- Covers the inlet of a pool robot's filter canister, turns the rising water back into it, and is what the owner lifts the canister by.
- Datum: the canister's front shelf, where it meets the wall behind. Only the wall's ends reach the rim, 49.8 mm up; between them it stops 12.8 mm up, and the water passes back over it through an opening 183 mm wide.
- A small upstand runs along the shelf, its rear face 59.5 mm ahead of the wall.
- The inlet is 160 × 22 mm, centred 28 mm ahead of the wall. Its flap, 170 × 43 mm, swings up about its front edge.
- Four pilots for 3.5 mm thread-forming screws: 100.5 mm to each side, 14.4 and 48.4 mm ahead.
- The lid's soft seal lands level with the rim, about 3 mm ahead of the wall. Over the middle 100 mm, from 10 to 37 mm ahead of the wall, the lid leaves 21 mm above the rim.
- The lid's latch recess, 72 mm wide, hangs down to 30.5 mm above the shelf. Its rear face is 51.5 mm ahead of the wall.
- Beside the hood, the canister's rim flange reaches 6.4 mm ahead of the wall. Its ends are 186.4 mm apart.
- 15 m³/h; up to 0.1 bar from inside; lifting with about 45 N.
- 40,000 a year.

The front and top merge in a 48 mm radius. It leads the water round to the rear, leaves the flap room to swing, and clears the lid's latch recess by about 1.3 mm. The shell is PP, 2.2 mm thick and 188 mm wide at the foot. It narrows to 186 mm at the rim, to fit between the flange's ends. The foot is too wide for that gap, so the hood is lowered 8 mm further forward, slid back over the upstand and set down.

The top is level with the rim up to its rear edge, so the lid's seal crosses without a step. The front foot stands just behind the upstand. Pressure from inside pushes it forward, about 188 × 50 mm × 0.01 MPa = 94 N, and so shuts that joint. The same pressure lifts the hood with some 110 N, which four screws hold through 2.5 mm flanges at the sides.

The grip stands on top, 97 mm wide and 15 mm above the rim, which the lid clears. It is open to the front, with 91 mm inside for four fingers under its edge.

The mould parts at the foot. One slide hollows the grip, and another forms the rear edge.

The part in build123d (millimetres):

```python
"""Canister hood. The front faces -y; the datum, where shelf and wall meet, is at y = -61.6, z = 199.2."""

import math
from build123d import *

ADD = Mode.ADD
CUT = Mode.SUBTRACT
WALL = 2.5
SIDES = (1, -1)
CLEAR = {2.9: 3.4, 3.5: 4.2, 4.2: 5.0}
INTAKE_TOP = 197
RIM_Z = 249
BASKET = [(-61, RIM_Z), (-57, 34), (-22, 34), (72, 180), (82, RIM_Z)]
SHELF_X = 106
SHELF_FRONT = -121
HOOD_X = 94
HOOD_SCREWS = [(s * 100.5, y) for s in SIDES for y in (-110, -76)]


def tan(degrees):
    return math.tan(math.radians(degrees))


def rect(u0, u1, v0, v1, r=0):
    return [(u0, v0, r), (u1, v0, r), (u1, v1, r), (u0, v1, r)]


def both(half):
    """A shape from its half at +u."""
    return [*half, *((-c[0], *c[1:]) for c in half[::-1] if c[0])]


def circles(places, d):
    return [(u, v, d) for u, v in places]


def sketch(shape, inset=0):
    """The shape as a face, its edges moved in by inset."""
    if isinstance(shape, tuple):
        return Face(Wire.make_circle(shape[2] / 2 - inset, Plane((*shape[:2], 0))))
    if sum(a[0] * b[1] - a[1] * b[0] for a, b in zip(shape, [*shape[1:], shape[0]])) < 0:
        shape = shape[::-1]
    points, corners = [Vector(*c[:2]) for c in shape], []
    for k, c in enumerate(shape):
        into, out = (points[k] - points[k - 1]).normalized(), (points[(k + 1) % len(shape)] - points[k]).normalized()
        turn = math.atan2(into.cross(out).Z, into.dot(out))
        left = Vector(-into.Y - out.Y, into.X + out.X).normalized()
        at = points[k] + left * (inset / math.cos(turn / 2))
        r = max(c[2] - inset * math.copysign(1, turn), 0.2) if len(c) > 2 and c[2] else 0
        reach = r * math.tan(abs(turn) / 2)
        corners.append((at - into * reach, at + left * math.copysign(r / math.cos(turn / 2) - r, turn), at + out * reach, r))
    edges = []
    for (a, middle, b, r), following in zip(corners, [*corners[1:], corners[0]]):
        edges += [Edge.make_three_point_arc(a, middle, b)] if r else []
        edges += [Edge.make_line(b, following[0])] if (b - following[0]).length > 1e-6 else []
    return Face(Wire(edges))


def plane(axis, at):
    """The sketch plane across an axis: u, v are y, z across x; x, z across y; x, y across z."""
    return {"x": Plane.YZ.offset(at), "y": Plane.XZ.offset(-at), "z": Plane.XY.offset(at)}[axis]


def prisms(axis, start, end, *shapes, draft=0, inset=0):
    """Each shape from start to end along the axis; it narrows toward the end by the draft."""
    less, way = abs(end - start) * tan(draft), Vector(*(float(axis == a) for a in "xyz")) * (end - start)
    if not draft:
        return [Solid.extrude(plane(axis, start) * sketch(s, inset), way) for s in shapes]
    return [Solid.make_cone(s[2] / 2 - inset, s[2] / 2 - inset - less, way.length, Plane(plane(axis, start).from_local_coords(s[:2]), z_dir=way)) if isinstance(s, tuple)
            else Solid.make_loft([(plane(axis, at) * sketch(s, i)).outer_wire() for at, i in ((start, inset), (end, inset + less))], ruled=True) for s in shapes]


def pad(axis, start, end, *shapes, draft=0, inset=0, mode=ADD):
    add(prisms(axis, start, end, *shapes, draft=draft, inset=inset), mode=mode)


def pocket(axis, start, end, *shapes, draft=0, inset=0):
    pad(axis, start, end, *shapes, draft=draft, inset=inset, mode=CUT)


def above(line, inset=0):
    """All that lies over a side line, across the whole width."""
    return prisms("x", -240, 240, line, inset=inset)[0]


FRAME_WALL = 2.2


def hood_body(depth):
    foot, back = INTAKE_TOP + FRAME_WALL - depth, BASKET[0][0] - 0.65 + 2 * depth  # it butts on the canister's front wall
    side = [(SHELF_FRONT + depth, foot), (SHELF_FRONT + 1 + depth, RIM_Z - depth, 48 - depth), (back + 0.48, RIM_Z - depth), (back, foot)]
    return above(side) & prisms("y", -140, -40, both([(HOOD_X - depth, foot), (HOOD_X - 1 - depth, RIM_Z + 1)]))[0]


foot = INTAKE_TOP + FRAME_WALL
with BuildPart() as part:
    pad("z", 232, 264, rect(-48.5, 48.5, -99, -83.5, 2), draft=1)
    add(prisms("y", -86.5, -140, rect(-45.5, 45.5, 227, 261.5, 2), draft=-1), mode=CUT)
    add(hood_body(0))
    pad("z", foot, foot + WALL, *(rect(s * (HOOD_X - 3), s * SHELF_X, HOOD_SCREWS[0][1] - 6, HOOD_SCREWS[1][1] + 6, 2) for s in SIDES), draft=1)
    add(hood_body(FRAME_WALL), mode=CUT)
    pocket("z", foot, foot + WALL, *circles(HOOD_SCREWS, CLEAR[3.5]))

result = part.part
```
